A grooming table's plywood top needs its edge protected from water and knocks, and its glued mat kept from peeling. The board measures 897 x 597 mm with 53.5 mm corners; board and mat together are 19 mm thick. A removable clamp sits at the middle of the left end: its 25 mm wide post stands against the edge, 450 mm from the table's centre, and its upper jaw rests on the rim, stepping down 2 mm to the mat from 5 mm inside the post's face. The edge piece must follow the whole outline and stay put when a dog or a groomer leans on it. Shampoo and water reach it every day. Yearly need: 20,000.

One constant section all round suits an extrusion, and aluminium 6063 doesn't rust where the coating gets scratched. The strip is bent soft round a form, then aged to T6, drilled and powder coated.

The section is an upside-down L, 21 mm high. Its 1.5 mm wall covers the edge of board and mat. A lip, 5 mm wide and 2 mm thick, laps 3.5 mm over the mat and matches the step in the clamp's jaw. The outer corners are chamfered by 0.7 mm.

The ends meet with a 1 mm gap at the middle of the left end, behind the clamp's post. A free end there could be pulled away, so each has a screw 25 mm from the joint, far enough out for its head to miss the post. Ten more holes are spread round the sides and ends, all at least 50 mm from a bend. At 4.5 mm they give the 3.5 mm screws room for error in the bent length.

CAD program (CadQuery, mm):

```python
"""Trim."""

import cadquery as cq

TOP_L = 900
TOP_W = 600
TOP_R = 55
TRIM_H, TRIM_T, TRIM_EDGE, LIP_W, LIP_T = 21, 1.5, 0.7, 5, 2
TRIM_GAP = 1  # butt joint behind the clamp
SIDE_SCREW_X, END_SCREW_Y = 345, 165
BUTT_SCREW_Y = 25  # a screw holds each end of the trim, clear of the clamp's guide
TRIM_HOLE = 4.5


def ring_path(half_l, half_w, radius, gap):
    """A round-cornered ring that is butted in the middle of its left end."""
    return (
        cq.Workplane("XY")
        .moveTo(-half_l, -gap / 2)
        .lineTo(-half_l, -half_w + radius)
        .tangentArcPoint((radius, -radius))
        .lineTo(half_l - radius, -half_w)
        .tangentArcPoint((radius, radius))
        .lineTo(half_l, half_w - radius)
        .tangentArcPoint((-radius, radius))
        .lineTo(-half_l + radius, half_w)
        .tangentArcPoint((-radius, -radius))
        .lineTo(-half_l, gap / 2)
        .wire()
    )


TRIM_PATH = ring_path(TOP_L / 2 - TRIM_T, TOP_W / 2 - TRIM_T, TOP_R - TRIM_T, TRIM_GAP)
TRIM_SECTION = [(x - TRIM_T, z - TRIM_H / 2) for x, z in (
    (0, TRIM_EDGE), (TRIM_EDGE, 0), (TRIM_T, 0), (TRIM_T, TRIM_H - LIP_T), (LIP_W, TRIM_H - LIP_T),
    (LIP_W, TRIM_H - TRIM_EDGE), (LIP_W - TRIM_EDGE, TRIM_H), (TRIM_EDGE, TRIM_H), (0, TRIM_H - TRIM_EDGE))]

trim = (
    cq.Workplane("XZ", origin=(-TOP_L / 2 + TRIM_T, -TRIM_GAP / 2, 0))
    .polyline(TRIM_SECTION)
    .close()
    .sweep(TRIM_PATH)
)

side_holes = (
    cq.Workplane("XZ")
    .pushPoints([(x, 0) for x in (-SIDE_SCREW_X, 0, SIDE_SCREW_X)])
    .circle(TRIM_HOLE / 2)
    .extrude(TOP_W / 2, both=True)
)
end_holes = (
    cq.Workplane("YZ")
    .pushPoints([(-END_SCREW_Y, 0), (END_SCREW_Y, 0)])
    .circle(TRIM_HOLE / 2)
    .extrude(TOP_L / 2, both=True)
)
butt_holes = (
    cq.Workplane("YZ", origin=(-TOP_L / 2, 0, 0))
    .pushPoints([(-BUTT_SCREW_Y, 0), (BUTT_SCREW_Y, 0)])
    .circle(TRIM_HOLE / 2)
    .extrude(TRIM_T)
)

result = trim.cut(side_holes).cut(end_holes).cut(butt_holes)
```
